Please design the prop that keeps the end of an oil tank's pan from leaning outward. Two stand inside each end, 68 mm either side of the tank's middle.

Take the inside corner between floor and end plate as datum. Both plates are 4 mm thick, and the end plate's rim is 117 mm above the floor. A tall finned wall is joined to that rim. In an internal fault the oil pushes the wall outward with 0.3 bar plus its own head, and half of that thrust arrives at the rim: 0.035 N/mm² x 462 x 940/2 = 7.6 kN, or 3.8 kN for each prop.

The core comes down from above. Its steel clamps stand 97 mm either side of the tank's middle, and a 20 mm sleeve crosses between them, centred 112 mm from the end plate and 67 mm above the floor. Oil must pass along the corner. The quantity is 2,400 a year.

The thrust acts at the rim and tries to fold the end plate outward about the floor. A triangular plate ties the two together: 105 mm high along the end plate and reaching 110 mm along the floor. The bending moment is greatest at the floor and falls away toward the rim, so the free edge slopes the same way. The slope also leaves 31 mm to the core's sleeve, which an upright plate of that reach would hit.

The heel is cut off by 12 mm. Oil passes through the opening, and the knee stays clear of the joint between floor and end plate.

It is laser-cut from 6 mm S235, which welds to the pan without special care, and needs no bend. At 68 mm from the middle its face stands 26 mm from the clamp, so the core can be lowered past it. It is painted with the tank.

CAD program (CadQuery, mm):

```python
"""End knee. Props an end of the pan, between the yoke clamps"""

import cadquery as cq

rail_height = 60
pan_t = 4
floor_z = rail_height + pan_t
brace_t = 6
ledge_z = 169
knee_height = ledge_z - floor_z
knee_snipe = 12
end_knee_reach = 110


def knee(*free_edge):
    """A plate in the corner of the pan's floor. Its heel is cut off, so that the oil drains past it."""
    return (
        cq.Workplane("XZ")
        .polyline([(-knee_snipe, 0), (0, knee_snipe), (0, knee_height), *free_edge])
        .close()
        .extrude(brace_t / 2, both=True)
    )


result = knee((-knee_snipe, knee_height), (-end_knee_reach, knee_snipe), (-end_knee_reach, 0))
```
